- Takes the knee servo's torque into the shin plate of a small walking robot.
- Datum: the knee axis, z = 0 on the arm's inner face, x down the shin; mm.
- Servo horn: disc 20.4 across lying on the outside at z 3, hub 8 across down to z 0, M2 × 6 screws at x ±7.5.
- Shin plate: 4 thick, square to the arm and centred on it. From x 30 to 70 its edge reaches z 3, with notches 4.4 wide down to z 0 at x 36, 50 and 64. M2 nuts lie under the notches at 36 and 64.
- Torque: up to 0.44 N·m both ways.
- Legs are light and swing fast, so mass counts.
- Indoors; 300 a year.

The shin plate's edge comes up through the arm as tabs, so the arm becomes a ladder: bars 4.2 mm wide drop into the three notches, and the tabs sit in the openings between them. Torque passes by the tabs' sides, and two countersunk screws in the outer bars only clamp.

The plate is 3 mm thick, to match the horn's hub. A 23 mm head leaves about 1.9 mm of plastic outside the horn's nut pockets. From there the arm narrows to 13.4 mm at x 22 and 7 mm at its end, as the bending falls toward the foot.

A tapered window saves mass above the first bar. At its wide end two strips of 2.6 mm remain, with a section modulus of 69 mm³: 440 / 69 is about 6.4 MPa, low for PETG.

It is printed outer face down, so the nut pockets are open upward and the layers lie in the plane of bending.

The model, in OpenSCAD:

```openscad
// Shin drive arm, drawn with its inner face, the brief's z = 0, at z = 17.

$fn = 96;

PLATE = 3;
WALL = 4;
EDGE = 0.5;
FIT = 0.2;
RELIEF_D = 1;
M2_CLEAR = 2.2;
SINK_D = 4;
NUT_H = 1.6;
POCKET_W = 4.1;
ARM_Z = 17;
FORK_Z = ARM_Z + PLATE;
HORN_PITCH = 15;
HUB_D = 8;
ARM_W = 15;
ARM_HEAD_D = 23;
SHIN_SHOULDER = 20.5;
SHIN_WAIST = 22;
SHIN_END = 70;
SHIN_WAIST_W = 13.4;
SHIN_END_W = 7;
SHIN_END_R = 1.5;
SHIN_BARS = [36, 50, 64];
BAR_W = 4.2;
SHIN_BOLTS = [SHIN_BARS[0], SHIN_BARS[2]];
SHIN_WINDOW_W = [8.2, 6.4];
SHIN_FLARE = [40.5, 41.5];
SHIN_FLARE_W = [5.2, 4.7];
SIDES = [-1, 1];
LAP = 3; // overlap of the arm's two lengths on each side of the waist
eps = 0.01;

// Point at x on the line through a and b.
function on_line(a, b, x) = [x, a.y + (b.y - a.y) * (x - a.x) / (b.x - a.x)];

// Polygon symmetric about the x axis, from its upper half.
module symmetric(half) {
    polygon(concat(
        [for (p = half) [p.x, -p.y]],
        [for (i = [len(half) - 1 : -1 : 0]) half[i]]
    ));
}

// Plate of a convex outline, chamfered around its top.
module chamfered_plate() {
    hull() {
        linear_extrude(PLATE - EDGE) children();
        linear_extrude(PLATE) offset(delta = -EDGE) children();
    }
}

// What a horn's hub, screws and nuts take out of a drive arm.
module horn_holes() {
    translate([0, 0, ARM_Z - eps]) {
        cylinder(d = HUB_D + FIT, h = PLATE + 2 * eps);
        for (s = SIDES) translate([s * HORN_PITCH / 2, 0, 0]) {
            cylinder(d = M2_CLEAR, h = PLATE + 2 * eps);
            rotate(30) cylinder(d = POCKET_W / cos(30), h = NUT_H + eps, $fn = 6);
        }
    }
}

module shin_blank(head_d) {
    shoulder = [SHIN_SHOULDER, ARM_W / 2];
    waist = [SHIN_WAIST, SHIN_WAIST_W / 2];
    end = [SHIN_END, SHIN_END_W / 2];

    chamfered_plate() circle(d = head_d);
    chamfered_plate()
        symmetric([[0, ARM_W / 2], shoulder, on_line(shoulder, waist, SHIN_WAIST + LAP)]);
    chamfered_plate()
        offset(r = SHIN_END_R) offset(delta = -SHIN_END_R)
            symmetric([on_line(waist, end, SHIN_WAIST - LAP), end]);
}

// Windows and mortises for the shin plate's tabs.
module shin_windows() {
    first = SHIN_BARS[0];
    second = SHIN_BARS[1];
    third = SHIN_BARS[2];
    mortise = WALL + FIT;
    pitch = second - first;

    symmetric([
        [SHIN_WAIST, SHIN_WINDOW_W[0] / 2],
        [first - BAR_W / 2, SHIN_WINDOW_W[1] / 2]
    ]);
    symmetric([
        [SHIN_FLARE[0], mortise / 2],
        [SHIN_FLARE[1], SHIN_FLARE_W[0] / 2],
        [second - BAR_W / 2, SHIN_FLARE_W[1] / 2]
    ]);
    for (bar = SHIN_BARS)
        translate([bar + pitch / 2, 0]) square([pitch - BAR_W, mortise], center = true);
    for (c = [[first, 1], [second, 1], [third, -1], [third, 1]], s = SIDES)
        translate([c[0] + c[1] * (BAR_W + EDGE) / 2, s * (mortise - EDGE) / 2])
            circle(d = RELIEF_D);
}

// Countersunk screw hole, its head at z = 0.
module countersunk_hole() {
    sink_h = (SINK_D - M2_CLEAR) / 2;
    translate([0, 0, -PLATE - eps]) cylinder(d = M2_CLEAR, h = PLATE + 2 * eps);
    translate([0, 0, -sink_h])
        cylinder(r1 = M2_CLEAR / 2, r2 = SINK_D / 2 + eps, h = sink_h + eps);
}

// Shin arm, lying on +z of the knee, mortised for the shin plate's tabs.
module shin_arm(head_d) {
    difference() {
        translate([0, 0, ARM_Z]) shin_blank(head_d);
        translate([0, 0, ARM_Z - eps]) linear_extrude(PLATE + 2 * eps) shin_windows();
        for (x = SHIN_BOLTS) translate([x, 0, FORK_Z]) countersunk_hole();
    }
}

difference() {
    shin_arm(ARM_HEAD_D);
    horn_holes();
}
```
